Needed: 600 covers a year for the control box of a small industrial robot. The box holds a mains power supply and a circuit board.

Datum: the middle of the back plate's rear face; x across, y up, z outward.
- The plate is 176 × 190 mm with 23 mm corners, and is to fill the cover's mouth with 0.5 mm of play all round.
- Its top and bottom flanges lie at y = ±95. They hold M4 nuts at z = 12: at x = ±45 on top and ±59 below.
- A socket panel lies in the bottom flange's plane. It is 96 mm wide at its end, z = 56, and widens by 3° a side toward the plate. It must stay reachable with the cover on.
- Leads rise to z = 63 over the middle of the plate.
- Mains inside calls for a self-extinguishing material.
- The cover comes off for service. Oil mist and knocks are usual.

A deep shell with rounded corners, repeated each year, suits injection moulding. ABS of grade V0 meets the fire requirement and takes knocks.

The mouth is 182 × 196 mm outside with 2.5 mm walls, which leaves the 0.5 mm round the plate. The sides have 1.2° of draft up to 44 mm, then round over into a crown 74 mm high. That puts the inside at 71.5 mm, above the leads.

The panel's notch runs out to the rim, and its edges lean 3° like the panel's. The two mould halves can shut along these edges, so the opening needs no slide, and the gap to the panel stays 0.5 mm.

The four 4.5 mm screw holes lie across the mould's opening direction. They are drilled afterwards, which is cheaper at 600 a year than four side cores.

The part in build123d (millimetres):

```python
"""Box cover, from the middle of the plate's rear face. z points outward; y points down, against the brief's y."""

import math
from build123d import *

Y = Vector(0, 1, 0)
COVER_WALL = 2.5
DRAFT = 1.2
WINDOW_LEAN = 3  # the edges of the covers' openings lean, so that the mould can shut along them
WINDOW_REACH = 60  # each opening runs on so far past its wall, as the mould's core does
BOX_L = 182
BOX_H = 196
BOX_DEPTH = 74
BOX_SCREWS = [(x, 1) for x in (-45, 45)] + [(x, -1) for x in (-59, 59)]  # from the box's centre: x, top or bottom
BOX_SCREW_Y = 12
PANEL_Y = 43
PANEL_W = 96
CLEAR = {3: 3.4, 4: 4.5, 5: 5.5, 6: 6.6, 8: 9, 10: 11}


def boss(d, at, way, length, end_d=None, mode=Mode.ADD):
    """A round boss, or a cone if end_d is given."""
    plane = Plane(at, z_dir=way)
    add(Solid.make_cone(d / 2, end_d / 2, length, plane) if end_d is not None else Solid.make_cylinder(d / 2, length, plane), mode=mode)


def hole(kind, d, at, way, depth, pitch=None, through=False):
    """kind: drill; sink (flat floor); fit (reamed or bored, with a lead-in); lead (the lead-in alone); tap; cone (countersink)."""
    if kind == "cone":
        return boss(d, at, way, depth, d - 2 * depth, Mode.SUBTRACT)
    if kind != "lead":
        boss(d, at, way, depth, mode=Mode.SUBTRACT)
    if kind in ("fit", "lead"):
        boss(d + 1, at, way, 0.6, d - 0.2, Mode.SUBTRACT)
    if kind == "tap" and not through:
        boss(round(d - pitch, 1), at, way, depth + 2 * pitch, mode=Mode.SUBTRACT)


def drill(d, at, way, depth):
    hole("drill", d, at, way, depth)


def pillow(outline, corner, straight, crown, insets, fullness, wall=0, plane=Plane.XY):
    """A cover's body: drafted walls on the outline (x0, x1, y0, y1), then a crown that draws each side in by its inset.
    Fullness 2 rounds a side like an ellipse, 4 keeps it upright for longer. With wall: the room inside."""
    slope = math.tan(math.radians(DRAFT))

    def section(height, drawn, radius):
        x0, x1, y0, y1 = (v + s * (wall + slope * height + d) for v, s, d in zip(outline, (1, -1, 1, -1), drawn))
        with BuildSketch(plane.offset(height)) as rim:
            with Locations(((x0 + x1) / 2, (y0 + y1) / 2)):
                RectangleRounded(x1 - x0, y1 - y0, radius - wall - slope * height)
        return rim.sketch.face()

    sections = []
    for k in range(11):
        rise = math.sin(math.radians(8.4 * k)) ** 0.9
        drawn = [(inset - wall) * (1 - (1 - rise**n) ** (1 / n)) for inset, n in zip(insets, fullness)]
        sections.append(section(straight + (crown - wall) * rise, drawn, corner[0] + (corner[1] - corner[0]) * (k / 10) ** 2))
    walls = Solid.make_loft([section(-1 if wall else 0, [0] * 4, corner[0]).outer_wire(), sections[0].outer_wire()], True)
    return walls.fuse(Solid.make_loft([s.outer_wire() for s in sections]))


def flare(length):
    """How far an opening's edge steps aside on its way to the rim."""
    return length * math.tan(math.radians(WINDOW_LEAN))


def box_cover_body(wall=0):
    return pillow((-BOX_L / 2, BOX_L / 2, -BOX_H / 2, BOX_H / 2), (26, 30), 44, BOX_DEPTH - 44, (44, 44, 44, 44), (3.4,) * 4, wall)


def box_cover_openings():
    """The notch round the socket panel."""
    with BuildPart() as part:
        with BuildSketch(Plane.XZ.offset(-BOX_H / 2 - WINDOW_REACH)) as notch:
            half, top = PANEL_W / 2 + 0.5, PANEL_Y + 13.5
            Polygon((-half - flare(top + 2), -2), (half + flare(top + 2), -2), (half, top), (-half, top), align=None)
            fillet(notch.vertices().group_by(Axis.Y)[-1], 5.5)
        extrude(amount=12 + WINDOW_REACH)
    return part.part


with BuildPart() as part:
    add(box_cover_body())
    add(box_cover_body(COVER_WALL), mode=Mode.SUBTRACT)
    add(box_cover_openings(), mode=Mode.SUBTRACT)
    for x, side in BOX_SCREWS:
        drill(CLEAR[4], (x, -side * BOX_H / 2, BOX_SCREW_Y), side * Y, 4)

result = part.part
```
